- Closes the end of a worm gear case away from the motor and takes the worm's thrust from its bearing.
- Datum: the joint face on the worm's axis, minus inward.
- The case has a 50.02 bore and four 5/16-18 tapped holes on a 46 square.
- A gasket and shims, 0.5 thick together, lie between the case and the cover's joint face. The shims are picked to set the bearing's end play.
- The bearing cup, 50 outside and about 40 inside at its back, must stop at −6.4. The rollers' cage needs room inside that ring.
- The worm's end, 21.46 in diameter, reaches −5.2 and turns.
- Oil arrives through ways on both sides of the bore, from the axis to 8 above it, and must reach the rollers' outer ends.
- Thrust: 2,000 N outward, in hot oil.
- 4,000 a year are needed.

The length from joint face to spigot tip sets where the bearing stops, so that length is the one to hold. The cover is sand-cast grey iron, with the joint face and ring turned in one chucking.

The ring is 49.96 outside and 41 inside at its tip, and 6.4 long. It bears on the cup's back and leaves the cage free. Two pairs of notches, 2.5 deep and about 19 wide, are cast across its end at right angles to let oil through to the rollers. They are centred on the axis, so one pair would meet the oil ways even if the cover is turned half round. The bolt square also lets the cover go on a quarter turn out, and with one pair the solid ring would then close both ways and the bearing would run dry. With the second pair, the ways stay open in all four positions. The four lands left, about 250 mm² in all, carry the thrust at 8 MPa.

Inside the ring a drafted pocket leaves 4.2 between its floor and the turning shaft. The plate is 9.5 thick and 76 across flats, with cut corners. Four bolts share the thrust at 500 N each, on spot-faced seats.

The part in CadQuery (millimetres):

```python
"""Blind cover."""

import math
import cadquery as cq

BOLT_HOLE = 8.7
CUP_D = 50
DRAFT = 2
BLEND = 3
OIL_WAY = 8
OIL_WAY_SPAN = 65
NOTCH_DEPTH = 2.5
SIDE_PLATE = (76, 14, 46)
COVER = 9.5
COVER_R = 2
SIDE_SPIGOT = 6.4
RING_BORE = 41
SPOT_D = 19
SPOT = 0.4
SIDE_SPIGOT_D = CUP_D - 0.04
LEAD_IN, POCKET_DRAFT, POCKET_FLOOR = 0.5, 15, -1


def tan(degrees):
    return math.tan(math.radians(degrees))


def octagon(plate):
    a = plate[0] / 2
    b = a - plate[1]
    return [(a, -b), (a, b), (b, a), (-b, a), (-a, b), (-a, -b), (-b, -a), (b, -a)]


def turned(corners):
    """A solid of revolution about z through corners (diameter, z) or (diameter, z, radius)."""
    body = (
        cq.Workplane("XZ")
        .polyline([(c[0] / 2, c[1]) for c in corners])
        .close()
        .revolve(360, (0, 0), (0, 1))
    )
    for d, z, radius in (c for c in corners if len(c) == 3):
        body = body.edges(cq.selectors.NearestToPointSelector((0, 0, z))).fillet(radius)
    return body


BLIND_POCKET = [(0, POCKET_FLOOR), (RING_BORE - 2 * SIDE_SPIGOT * tan(POCKET_DRAFT), POCKET_FLOOR, BLEND), (RING_BORE, -SIDE_SPIGOT)]


def spigot(d, length):
    """Corners of a locating spigot, from its tip to the joint face."""
    return [(d - 2 * LEAD_IN, -length), (d, LEAD_IN - length), (d, 0)]


def oil_notches():  # cast across a side spigot's end, level with the oil ways
    section = (
        cq.Sketch()
        .trapezoid(2 * OIL_WAY + 4, 2 * NOTCH_DEPTH, 90 - POCKET_DRAFT)
        .vertices(">Y")
        .fillet(2)
    )
    return (
        cq.Workplane("YZ", origin=(0, 0, -SIDE_SPIGOT))
        .placeSketch(section)
        .extrude(OIL_WAY_SPAN / 2, both=True)
    )


def cover_plate(plate):
    """An eight-sided plate, drafted, with rounded edges."""
    return (
        cq.Workplane("XY")
        .polyline(octagon(plate))
        .close()
        .extrude(COVER, taper=2 * DRAFT)
        .edges("not (<Z or >Z)")
        .fillet(COVER_R)
    )


cover = (
    cover_plate(SIDE_PLATE)
    .union(turned([*BLIND_POCKET, *spigot(SIDE_SPIGOT_D, SIDE_SPIGOT), (SIDE_SPIGOT_D, 1), (0, 1)]))
    .cut(oil_notches())
    .cut(oil_notches().rotate((0, 0, 0), (0, 0, 1), 90))  # for a cover put on a quarter turn out
)

# Four clearance holes, spot-faced
result = (
    cover.copyWorkplane(cq.Workplane("XY", origin=(0, 0, COVER)))
    .rarray(SIDE_PLATE[2], SIDE_PLATE[2], 2, 2)
    .cboreHole(BOLT_HOLE, SPOT_D, SPOT)
)
```
